A scrubber's squeegee hangs behind the rear axle on four parallel links, which reach back across the axle. One of them must also take the push of the lifting actuator. Datum: the link's front pivot, with the squeegee raised and the links level.

- Front pivot on the chassis and rear pivot on the squeegee, 130 mm apart, level with each other. Both are 10 mm shoulder screws in flanged bushes, 12 mm outside and 7 mm long.
- Actuator pin: 10 mm, 105 mm straight above the front pivot. The actuator's fork has a slot 8.8 mm wide and 19 mm deep from the pin's centre.
- The part swings 22.6° down from level.
- The rear axle's tube, 40 mm in diameter, crosses under the part. Its centre is 74 mm behind the front pivot and 75 mm below it.
- Actuator force up to 1,000 N, fore and aft.
- Spray and dirt from the floor. 400 a year.

Three parallel holes in one plane make this a flat bell crank. I laser-cut it from 8 mm S235 and zinc-plate it; 8 mm fills the fork's 8.8 mm slot with a little play and holds the 7 mm bushes.

The full 1,000 N at 105 mm is 105 N m, so the rear pivot sees 105 / 0.13 = 808 N. The horizontal arm is 32 mm deep near the corner, 106 mm from that pivot: 86 N m on 1,365 mm³ gives 63 MPa. The upright arm is 37 mm wide at its root and narrows to 26 mm at the pin; the root sees about 47 MPa. The inner corner has a 14 mm radius, because both arms bend there. The horizontal arm gains its depth on top only: at 22.6° down, its straight underside clears the axle tube by 7.8 mm.

The ends stand 13 mm from the pivot centres, which leaves 7 mm of steel round each bush and stays within the fork's slot. The two pivot bores are reamed to 12 mm for the press fit, and the pin's hole to 10.2 mm.

The model, in CadQuery:

```python
"""Trail crank."""

import cadquery as cq

LUG = 8
LINK_EYE = 14
BUSH_D = 12
PIN_HOLE = 10.2
TRAIL_LINK = 130
TRAIL_PIVOTS = (76, 200)
CRANK_TIP = 305

arm, eye = CRANK_TIP - TRAIL_PIVOTS[1], LINK_EYE - 1

crank = (
    cq.Workplane("YZ")
    .polyline([
        (-eye, -eye),
        (TRAIL_LINK + eye, -eye),
        (TRAIL_LINK + eye, eye),
        (24, eye + 6),
        (eye - 2, arm + eye),
        (-eye, arm + eye),
    ])
    .close()
    .extrude(LUG / 2, both=True)
)
crank = crank.edges(cq.selectors.NearestToPointSelector((0, 24, eye + 6))).fillet(14)
crank = crank.edges("|X and (<Z or >Y)").fillet(12)
crank = crank.edges("|X and >Z").fillet(10)

crank = (
    crank.copyWorkplane(cq.Workplane("YZ", origin=(LUG / 2, 0, 0)))
    .pushPoints([(0, 0), (TRAIL_LINK, 0)])
    .hole(BUSH_D)
    .copyWorkplane(cq.Workplane("YZ", origin=(LUG / 2, 0, 0)))
    .pushPoints([(0, arm)])
    .hole(PIN_HOLE)
)

result = crank
```
